Design the ring that closes a rotary table's crossed roller bearing at the front and holds its output seal. Zero is the joint with the rear race half; plus is toward the output.

- Rear half: a 146.01 mm boss stands up to +2.45, with an O-ring in its face.
- Rollers: 56 of 7 × 6.8 mm, alternately crossed, on a 127 mm circle at +2.5.
- Output: 125 mm across, its face at +22, where a dial plate turns.
- Seal: 125 × 140 × 10 mm.
- Sixteen M5 screws come from behind on a 154 mm circle from −4°. Eight end at +15.5 and the eight between them at +12.5. Two M3 screws on the same circle, at 7.25° and 187.25°, end at +6.2.

The ring enters through a 165 mm bore. Tilting reaches 1,200 N m, and the worst roller presses with 2.6 kN. The front is open to spatter and grinding dust. 300 are needed each year.

This ring needs a hard race and tough threads in one piece. I turn it from 42CrMo4 tube, tap it, and induction harden only the race; race, pilot bore and joint face are then ground.

Tilting puts 4 × 1,200/(16 × 0.154) = 1.95 kN on the worst screw. The threads start 5 mm in, behind a clearance bore, so the screws have more free length to stretch. That leaves 10.5 mm of engagement for the long-reaching eight and 7.5 mm for the others.

The ring is 164 mm across and 18 mm long, which passes the bore and stays 4 mm behind the dial plate. The seal sits in a 140 mm seat, 10 mm deep, flush with the front, so no pocket collects dust before the seal. Between that seat and the race the bore narrows to 129 mm, 2 mm clear of the output.

The part in build123d (millimetres):

```python
"""Front race ring."""

from math import cos, radians, sin, sqrt, tan
from build123d import *

SMALL_EDGE = 0.3
EDGE = 0.5
ROOT_R = 0.5
DRILL_POINT = 140
TAP_DRILL = {3: 2.5, 5: 4.2, 6: 5, 12: 10.2}
CLEARANCE = {3: 3.4, 5: 5.5, 6: 6.6, 8: 9}  # ISO 273
TIE_PCD, TIE_N, TIE_AT, TIE_M = 154, 16, -4, 5
RING_D = 164
FRONT_RING_L = 18
SEAL_D, SEAL_W = 140, 10
CROSS_D = 7
CROSS_PCD = 127
RING_BORE, RACE_PILOT_D, RACE_PILOT_L, RACE_GAP = 129, 146, 2.5, 0.05
TIE_THREAD_FROM, TIE_THREAD_TO = 5, 17
KEEPER_M = 3
KEEPER_THREAD, KEEPER_DRILL = 7.5, 9
PRELOAD = 0.004  # on each roller; the rear ring's joint face is ground last, to the measured races, and the drag is checked
VEE = (CROSS_D - PRELOAD) / sqrt(2)  # from a roller's centre to the root of a race
ROOT = "root"
OUTER_ROOT_D = CROSS_PCD + 2 * (VEE - RACE_GAP)
OUTER_FLANK = VEE - (RING_BORE - CROSS_PCD) / 2
SEAL_FLOOR = FRONT_RING_L - SEAL_W
FRONT_RACE = RACE_PILOT_L + RACE_GAP
FRONT_RING_OUT = [(RING_D, FRONT_RING_L, EDGE), (RING_D, 0, SMALL_EDGE)]
FRONT_RING_IN = [(SEAL_D, FRONT_RING_L, EDGE), (SEAL_D, SEAL_FLOOR, ROOT), (RING_BORE, SEAL_FLOOR, EDGE), (RING_BORE, RACE_PILOT_L + OUTER_FLANK),
                 (OUTER_ROOT_D, FRONT_RACE), (RACE_PILOT_D, FRONT_RACE, ROOT), (RACE_PILOT_D, 0, EDGE)]


def polar(radius, angle):
    return radius * cos(radians(angle)), radius * sin(radians(angle))


def circle_of(diameter, count, start=0):
    return [polar(diameter / 2, start + 360 * k / count) for k in range(count)]


TIE_HOLES = circle_of(TIE_PCD, TIE_N, TIE_AT)
KEEPER_HOLES = JACK_HOLES = circle_of(TIE_PCD, 2, TIE_AT + 180 / TIE_N)
UNDER = (Align.CENTER, Align.CENTER, Align.MAX)


def half_section(outside, bore=None):
    """The sketch that a turned piece is revolved from."""
    corners = [*(bore or [(0, outside[0][1]), (0, outside[-1][1])]), *reversed(outside)]
    with BuildSketch(Plane.XZ) as section:
        Polygon(*[(d / 2, z) for d, z, *_ in corners], align=None)
        for d, z, *edge in corners:
            corner = section.vertices().sort_by_distance((d / 2, z, 0))[0]
            if edge == [ROOT]:
                fillet(corner, ROOT_R)
            elif edge:
                chamfer(corner, edge[0])
    return section.sketch


def back(z):
    return Plane((0, 0, z), x_dir=(1, 0, 0), z_dir=(0, 0, -1))


def point_length(diameter):
    return diameter / 2 / tan(radians(DRILL_POINT / 2))


def flat_hole(diameter, depth, lead_in=0):
    Cylinder(diameter / 2, depth, align=UNDER, mode=Mode.SUBTRACT)
    if lead_in:
        Cone(diameter / 2, diameter / 2 + lead_in, lead_in, align=UNDER, mode=Mode.SUBTRACT)


def drilled_hole(diameter, depth):
    flat_hole(diameter, depth)
    with Locations((0, 0, -depth)):
        Cone(0, diameter / 2, point_length(diameter), align=UNDER, mode=Mode.SUBTRACT)


def tapped_hole(size, thread, drilled):
    drilled_hole(TAP_DRILL[size], drilled)
    flat_hole(size, thread, SMALL_EDGE)


with BuildPart() as race:
    revolve(half_section(FRONT_RING_OUT, FRONT_RING_IN), Axis.Z)
    with Locations(*TIE_HOLES), Locations(back(0)):
        Hole(TAP_DRILL[TIE_M] / 2)
        flat_hole(TIE_M, TIE_THREAD_TO)
        flat_hole(CLEARANCE[TIE_M], TIE_THREAD_FROM)
    with Locations(*KEEPER_HOLES), Locations(back(0)):
        tapped_hole(KEEPER_M, KEEPER_THREAD, KEEPER_DRILL)

result = race.part
```
